A lift's lead screw needs steadying at its upper end, and this part does that. It closes the top of a channel-shaped base, 80 wide and 26 high. Heights are from the base's back, widths from its middle.
- Bearing: 6 x 17 x 6 with a flange 19 x 1.2, on the screw's axis, 35 high. It goes in from outside and must not fall through or work loose. It takes side load only.
- The bearing may stand at most 0.9 mm inside the base's end face, because the nut comes close.
- Base: M4 threads at ±35, 5 and 19 high, for button-head screws 12 long that should enter 9 to 10. Two 3 mm dowels at ±34, 12 high, stand 3 out.
- The nut's screw heads may strike the inner face with 215 N.
- Nothing is adjusted at assembly.
- Yearly need: 1,000.

Position matters more than strength here, so this is a flat plate milled from 6061-T6. The bearing seat and the dowel holes are cut in one set-up, which ties the screw's axis to the base.

The plate is 6 mm thick. A recess 2 mm deep sinks the bearing's flange below the outer face and leaves 4 mm for the seat. The bearing then stands 0.8 mm inside, within the limit. The seat is bored to 16.985 mm, a light press fit, and the flange stops the bearing from going through.

The screw heads sit in counterbores 3.5 mm deep. That leaves 2.5 mm under the head, so a 12 mm screw enters 9.5 mm. One dowel gets a round hole and the other a slot 0.6 mm longer, which takes up the error in their spacing. The outline is 80 x 58 mm with 4 mm corners.

The model, in CadQuery:

```python
"""End plate. z = 0 is the face on the base."""

import cadquery as cq

EDGE = 0.5  # chamfer on the plates' outlines
BREAK = 0.3  # chamfer on small holes and minor edges
AXIS_Z = 35  # height of the screw's axis
CLEARANCE = {3: 3.4, 4: 4.5}
DOWEL_EASY = 3.02
DOWEL_DRILLED = 2.9
DOWEL_SOCKET, DOWEL_SLOT = 3.5, 0.6  # depth in the mating plate; the slot's extra length
REAM_RUNOUT = 0.6  # drilled beyond the reamer
BASE_W = 80
CORNER_R = 4  # lower edges of the base, and all corners of the end plate
BASE_SCREW_X = 35
END_SCREW_Z = (5, 19)
END_DOWEL_Z = 12
RAIL_W = 12
RAIL_X = (BASE_W - RAIL_W) / 2
PLATE_H = 58
END_T = 6
BUTTON_SINK_D, END_SINK = 8, 3.5
BEARING_D = 17
BEARING_TIGHT = 0.015
BEARING_SEAT = BEARING_D - BEARING_TIGHT
FLANGE_SINK_D, FLANGE_SINK = 19.3, 2
SIDES = (-1, 1)
END_SCREWS = [(s * BASE_SCREW_X, z) for s in SIDES for z in END_SCREW_Z]
END_DOWELS = [(s * RAIL_X, END_DOWEL_Z) for s in SIDES]

plate = (
    cq.Workplane("XY")
    .box(BASE_W, PLATE_H, END_T, centered=(True, False, False))
    .edges("|Z")
    .fillet(CORNER_R)
    .faces("<Z or >Z")
    .edges()
    .chamfer(EDGE)
)

# a reamed dowel hole in a flat-bottomed drilling, and a slot which takes up the error in two dowels' distance
plate = (
    plate.pushPoints(END_DOWELS[:1])
    .circle(DOWEL_EASY / 2)
    .cutBlind(DOWEL_SOCKET)
    .pushPoints(END_DOWELS[:1])
    .circle(DOWEL_DRILLED / 2)
    .cutBlind(DOWEL_SOCKET + REAM_RUNOUT)
    .pushPoints(END_DOWELS[1:])
    .slot2D(DOWEL_SLOT + DOWEL_EASY, DOWEL_EASY)
    .cutBlind(DOWEL_SOCKET + REAM_RUNOUT)
    .faces("<Z")
    .edges(
        cq.selectors.BoxSelector(
            (-RAIL_X - 3, END_DOWEL_Z - 3, -1), (RAIL_X + 3, END_DOWEL_Z + 3, 1), boundingbox=True
        )
    )
    .chamfer(BREAK)
)

# seat of the F606 bearing
plate = (
    plate.faces(">Z")
    .workplane(origin=(0, 0, END_T))
    .pushPoints([(0, AXIS_Z)])
    .cskHole(FLANGE_SINK_D, FLANGE_SINK_D + 2 * BREAK, 90, depth=FLANGE_SINK)
    .pushPoints([(0, AXIS_Z)])
    .hole(BEARING_SEAT)
    .edges("%CIRCLE")
    .filter(lambda e: abs(e.radius() - BEARING_SEAT / 2) < 1e-4)
    .chamfer(BREAK)
)

plate = (
    plate.faces(">Z")
    .workplane(origin=(0, 0, END_T))
    .pushPoints(END_SCREWS)
    .cboreHole(CLEARANCE[4], BUTTON_SINK_D, END_SINK)
)

result = plate
```
